Holds the foot of a drop-out fuse holder, which a lineman hangs in from above with a stick. Datum: the pivot axis.
- Above: a copper strap, 30 mm wide and 4 mm thick, its underside 46 mm up, and on it a steel arm, 52 mm wide. One M8 bolt goes through both, 59 mm inboard. Two contact leaves, 3.5 mm thick together, are clamped between the strap and this part; their fork is 66 mm wide.
- Holder: hubs 66.6 mm across, then 13 mm pivots out to 96 mm, with flats 8 mm apart. Closed, the flats lean 15 degrees inboard from upright.
- It hangs at 135 to 165 degrees of swing, and may leave only there.
- Stop it at 220 degrees, on its foot. Closed, that 35 mm round foot is 15 mm above the pivot, its axis 43 mm outboard. A vent, 19 mm wide at the face, opens in its middle, so only the ring round it can bear.
- Loads: 1.8 kN upward recoil; 140 N·m at the stop.
- Outdoors; carries no current. 2,400 a year.

Two cheeks, a bridge and a stop in one piece suit a sand casting. Aluminium bronze stands weather without a coating that the pivots would wear off.

The cheeks are 10 mm thick and 68 mm apart at the pivot. From 7 to 18 mm above it they thin to 4 mm on the inside, and so open to 80 mm, which leads the hubs in. Each has a slot open at the top and a 13.2 mm pocket, joined by a 10.4 mm throat at 45 degrees. The flats line up with it at 150 degrees and pass within 15 degrees either way. Closed, the pivot measures 12 mm across the throat and is locked in. Because the throat leaves sideways, a solid shoulder stands over the outboard half of the pivot against the recoil. That shoulder slopes at 63 degrees, so a pivot set down on it slides off.

One bolt alone would let the hinge twist, so two keys grip the strap's edges in a 30.3 mm slot. A cross wall under the bridge meets the holder's foot at 220 degrees. Only the seat, bolt hole and keyholes are machined; the cheeks have 2 degrees of draft.

CAD program (CadQuery, mm):

```python
"""Hinge."""

import math

import cadquery as cq

HALF = 398
CLEAR = {4: 4.5, 6: 6.6, 8: 9}  # ISO 273, medium
DRAFT = 2
FOOT_Z = -441
ARM_T = 8
STRAP_T, STRAP_W = 4, 30
PIVOT_X = 260
PIVOT_Z = -456
POCKET_R, SLOT_X, HORN_X, HORN_Z = 6.6, -15, 13.5, 31
SHOULDER = (0, 10), (8, 26)  # the step on the horn is sloped, so that a pivot slides off it
THROAT_W = 10.4
THROAT_L = 14
THROAT_WAY = 135
CHEEK_Y, CHEEK_T, FLARE_Y, FLARE_Z = 34, 10, 40, (7, 18)  # the cheeks open upward and lead the hub in
STRAP_FACE, SEAT_T, SEAT_W, HINGE_BOLT_X = -PIVOT_Z - HALF - ARM_T - STRAP_T, 8, STRAP_W + 0.3, 201
SEAT_X, KEY_L, KEY_T, FORK_ROOM = (-79, -43.5), 12, 5, 1.5  # the bridge under the arm, keyed on the strap
FINGER_T = 2.5
FINGER_BACK_T = 1
SEAT_TOP, HINGE_TOP = STRAP_FACE - FINGER_T - FINGER_BACK_T, STRAP_FACE + 3
SWING, BUFFER_X = 220, (46.5, 52)  # the falling holder swings past plumb until its lip meets a cross wall
PIVOT_Y = CHEEK_Y + CHEEK_T + 4


def turned(x, z, angle):
    c, s = math.cos(math.radians(angle)), math.sin(math.radians(angle))
    return x * c - z * s, x * s + z * c


def cove(length, r=2):
    """A cast fillet along x, in the corner between +y and +z."""
    m = r * (1 - math.sqrt(0.5))
    return (
        cq.Workplane("YZ")
        .lineTo(r, 0)
        .threePointArc((m, m), (0, r))
        .close()
        .extrude(length / 2, both=True)
    )


def rounded(corners, y, inset=0):
    """The wire through clockwise corners (x, z, radius) in the plane at -y, drawn in by inset."""
    points = [cq.Vector(x, z) for x, z, _ in corners]
    arcs = []
    for i, (_, _, r) in enumerate(corners):
        corner = points[i]
        u = (points[i - 1] - corner).normalized()
        v = (points[(i + 1) % len(points)] - corner).normalized()
        half = u.getAngle(v) / 2
        inward = (u + v).normalized()
        center = corner + inward * (r / math.sin(half))
        arc = corner + u * (r / math.tan(half)), center - inward * r, corner + v * (r / math.tan(half))
        convex = u.cross(v).z > 0
        scale = (r - inset) / r if convex else (r + inset) / r
        arcs.append([(center + (p - center) * scale).toTuple()[:2] for p in arc])
    wire = cq.Workplane("XZ", origin=(0, -y, 0)).moveTo(*arcs[-1][2])
    for start, middle, end in arcs:
        wire = wire.lineTo(*start).threePointArc(middle, end)
    return wire.close().val()


machined = True

(rear, front), under = SEAT_X, SEAT_TOP - SEAT_T
toe, back = (turned(x, FOOT_Z - PIVOT_Z, -SWING) for x in BUFFER_X)
outline = [  # x, z, corner radius: back, slot, recoil shoulder, horn, nose, slanted edge
    (rear - 1, HINGE_TOP, 2), (-50, HINGE_TOP, 10), (SLOT_X - 1, 43, 3), (SLOT_X, 10.5, 3), (0, -4.5, 3), (*SHOULDER[0], 3),
    (*SHOULDER[1], 3), (HORN_X - 4, HORN_Z, 1.5), (HORN_X, HORN_Z, 1.5), (HORN_X, -33.5, 12), (-48, 28, 20), (rear - 1, under - 1, 3)]

cheek = cq.Solid.makeLoft(
    [
        rounded(outline, CHEEK_Y),
        rounded(outline, CHEEK_Y + CHEEK_T, CHEEK_T * math.tan(math.radians(DRAFT))),
    ],
    True,
)
flare = (
    cq.Workplane("YZ")
    .polyline([(-CHEEK_Y, FLARE_Z[0]), (-CHEEK_Y, HINGE_TOP), (-FLARE_Y, HINGE_TOP), (-FLARE_Y, FLARE_Z[1])])
    .close()
    .extrude(100, both=True)
)
rib = (
    cq.Workplane("XZ", origin=(-29, -CHEEK_Y - CHEEK_T, 15))
    .slot2D(2 * math.hypot(19, 19) + 4.5, 4.5, 135)
    .extrude(1.5, taper=25)
)
bridge = (  # bridge and cross wall
    cq.Workplane("XZ")
    .polyline([
        (rear, under), (back[0], under), back, toe, (front, back[1] - 2), (front, SEAT_TOP - FORK_ROOM),
        (rear, SEAT_TOP - FORK_ROOM)])
    .close()
    .extrude(FLARE_Y)
)
hinge = (
    cq.Workplane(obj=cheek)
    .cut(flare)
    .union(rib)
    .union(bridge)
    .union(
        cove(SEAT_TOP - FORK_ROOM - back[1])
        .rotate((0, 0, 0), (0, 1, 0), 90)
        .translate((front, -FLARE_Y, (SEAT_TOP - FORK_ROOM + back[1]) / 2))
    )
    .union(
        cove(FLARE_Y)
        .rotate((0, 0, 0), (0, 0, 1), 90)
        .rotate((0, 0, 0), (1, 0, 0), 180)
        .translate((back[0], -FLARE_Y / 2, under))
    )
    .union(
        cove(back[0] - rear - 10)
        .rotate((0, 0, 0), (0, 1, 0), 180)
        .translate(((rear + back[0]) / 2 + 5, -FLARE_Y, under))
    )
    .mirror("XZ", union=True)
)

# seat and keys
corner = False, True, False
seat = cq.Workplane(origin=(rear, 0, under))
hinge = (
    hinge
    .union(seat.box(front - rear, SEAT_W, SEAT_T, centered=corner))
    .union(seat.box(KEY_L, SEAT_W + 2 * KEY_T, HINGE_TOP - under, centered=corner))
)

if machined:
    bolt = cq.Workplane(origin=(HINGE_BOLT_X - PIVOT_X, 0, SEAT_TOP))
    keyhole = (
        cq.Workplane("XZ")
        .circle(POCKET_R)
        .extrude(PIVOT_Y, both=True)
        .moveTo(*turned(THROAT_L / 2, 0, THROAT_WAY))
        .slot2D(THROAT_L + THROAT_W, THROAT_W, THROAT_WAY)
        .extrude(PIVOT_Y, both=True)
    )
    hinge = (
        hinge
        .cut(bolt.box(60, SEAT_W, SEAT_T, centered=(True, True, False)))
        .cut(bolt.circle(CLEAR[8] / 2).extrude(-SEAT_T))
        .cut(keyhole)
    )

result = hinge
```
